Behind an opening in a cart's end cover there is a shallow recess for a laser scanner. Please design its bottom.

Measure depth from the cover's outer face and width from the centre line. The cover is 3 mm thick and its opening is 666 wide. The recess's rear wall is 3 mm sheet standing on your part. Its visible face runs from 333 out at depth 3 to 45 out at depth 66, then straight across. Wall and cover are both welded to you.

The scanner's base is 60 wide, occupies depths 6 to 66, and reaches down to 17 below your top face. It is fixed to the wall. Its cable socket, 12 across, runs on from its back to depth 80, with its top 4.8 below your top face.

There is no working load beyond a hand during cleaning, about 0.1 kN. Swarf collects here. 80 a year are needed.

A flat plate is enough: it closes the recess, locates the wall and carries almost nothing. I cut it by laser from 3 mm S235, matching the sheets it is welded to, so heat input is even.

The outline follows the wall in plan but is larger. It starts at depth 3 against the back of the cover, 678 wide, and tapers to 90 wide at depth 76. This leaves a ledge of about 7 behind the wall for a fillet weld. At the front it extends 6 past each side of the opening.

A notch 62 wide lets the scanner's base through with 1 at each side. It is open to the front and ends at depth 67, 1 behind the wall's face. A notch that ended level with that face would leave the base no room at the back: with the wall welded even 0.5 further in, the base would meet the notch's edge before the wall, and the scanner would tilt. The wall still stands on 2 of its 3 mm there. The remaining 9 mm strip behind it joins the two halves, so the plate can be handled and placed as one piece before welding. It passes 1.8 above the scanner's cable socket.

The part in build123d (millimetres):

```python
"""Recess floor."""

from build123d import *

SHEET = 3
RECESS_W = 666
RECESS_D = 66
RECESS_BACK = 90
CUT = Mode.SUBTRACT


def outline(points, plane=Plane.XY):
    """A polygon; a third number rounds that corner."""
    with BuildSketch(plane) as sketch:
        with BuildLine():
            Polyline(*[p[:2] for p in points], close=True)
        make_face()
        for x, y, radius in (p for p in points if len(p) == 3):
            fillet(sketch.vertices().sort_by_distance((x, y, 0))[0], radius)
    return sketch.sketch


def both_ways(half):
    """The corners of a symmetric outline, from those of its right half."""
    return half + [(-p[0], *p[1:]) for p in reversed(half)]


def slab(size, z0, z1, centre=(0, 0), radius=0, mode=Mode.ADD):
    """A rectangular pad or pocket between two heights."""
    with BuildSketch(Plane.XY.offset(z0)) as sketch:
        with Locations(centre):
            RectangleRounded(*size, radius) if radius else Rectangle(*size)
    extrude(sketch.sketch, z1 - z0, mode=mode)


RECESS_PLAN = both_ways([(RECESS_W / 2 + 6, SHEET), (RECESS_W / 2 + 6, 12), (RECESS_BACK / 2, RECESS_D + 10)])

with BuildPart() as part:
    extrude(outline(RECESS_PLAN), SHEET)
    slab((62, 2 * (RECESS_D + 1)), 0, SHEET, mode=CUT)  # the scanner's base stands in this notch, with 1 to spare at its sides and back

result = part.part
```
